A belt inside a spray arm returns round a small idler at the arm's nose, and something has to hold that idler and set the belt's tension. That is your part. We need 160 a year.

Datum is the idler's axis at mid-adjustment and the plane its hub stands on, z up, x toward the nose. The idler is held by an M6 screw with a nut below. The belt needs at least 5 mm of take-up and pulls toward the rear with up to 1100 N at z = 12, since each of its two runs can carry the drive's peak of 550 N.

The nose frame's inner face is at x = 23.3. Its two M5 screws arrive at y = ±10, z = -6.35. On one side, a slider may pass 19 mm from the axis in an overrun; the arm's wall is 31 mm away on the other. The arm's floor is at z = -25. The tension must be set with the hood off, from behind.

Take-up and holding can be separate: a slot lets the idler's screw move, a set screw pushes it, and the nut then locks it.

The bracket is a small block of 12.7 mm 6061-T6 plate. It is laser-cut, its slot is milled, and it is tapped. It is 31 mm wide, so it stays 3.5 mm clear of the passing slider. The slot is 6.6 mm wide and gives 6 mm of movement.

An M4 thread runs from the rear end into the slot. Its set screw pushes the idler forward, against the belt, and is turned from behind as asked.

The belt pulls 18.35 mm above the block's middle: 1100 x 18.35 = 20.2 N m. Beside the slot, 24.4 x 12.7² / 6 = 656 mm³ gives 31 MPa. Two M5 threads, 13 mm deep, hold the block to the frame. Below it 12 mm remain for the nut.

CAD program (CadQuery, mm):

```python
"""Lance idler bracket. The set screw in its end pushes the idler along the slot, to tension the belt."""

import math
import cadquery as cq

P13 = 12.7
PITCH = {3: 0.5, 4: 0.7, 5: 0.8, 6: 1, 8: 1.25, 10: 1.5, 12: 1.75, 16: 2, 20: 1.5}
TAP_DRILL = {3: 2.5, 4: 3.3, 5: 4.2, 6: 5, 8: 6.8, 10: 8.5, 12: 10.2, 16: 14, 20: 18.5}
CLEAR = {3: 3.4, 4: 4.5, 5: 5.5, 6: 6.6, 8: 9, 10: 11, 12: 13.5}
HOUSE_X1 = 371
FRAME_X1 = HOUSE_X1 - P13
FINE_PITCH = 5
FINE_BACK = 1.7
FINE_TEETH = 20
FINE_R = round(FINE_TEETH * FINE_PITCH / math.tau - 0.57, 2)
SLIDER_Y = 34
LANCE_BELT_Y = -SLIDER_Y - FINE_BACK - FINE_R
LANCE_DRIVE_X = -850
LANCE_SPAN = 237 * FINE_PITCH
IDLER_BRACKET_Z, IDLER_BRACKET_END, IDLER_SLOT = -38, -14, 6
IDLER_BRACKET_SCREWS = [(LANCE_BELT_Y + y, IDLER_BRACKET_Z - P13 / 2) for y in (-10, 10)]


def tap(body, plane, points, m, depth):
    """Blind thread, drilled three pitches deeper."""
    return (
        body.copyWorkplane(plane)
        .pushPoints(points)
        .hole(m, depth)
        .copyWorkplane(plane)
        .pushPoints(points)
        .hole(TAP_DRILL[m], depth + 3 * PITCH[m])
    )


root = FRAME_X1 - LANCE_DRIVE_X - LANCE_SPAN
p = (
    cq.Workplane("XY", origin=(IDLER_BRACKET_END, 0, -P13))
    .box(root - IDLER_BRACKET_END, 31, P13, centered=(False, True, False))
    .copyWorkplane(cq.Workplane("XY"))
    .slot2D(IDLER_SLOT + CLEAR[6], CLEAR[6])
    .cutBlind(-P13)
)
p = tap(
    p,
    cq.Workplane("YZ", origin=(root, 0, -P13 / 2)),
    [(y - LANCE_BELT_Y, 0) for y, _ in IDLER_BRACKET_SCREWS],
    5,
    13,
)
p = (
    p.copyWorkplane(cq.Workplane("ZY", origin=(IDLER_BRACKET_END, 0, -P13 / 2)))
    .pushPoints([(0, 0)])
    .hole(4, -IDLER_BRACKET_END - IDLER_SLOT / 2)
)

result = p
```
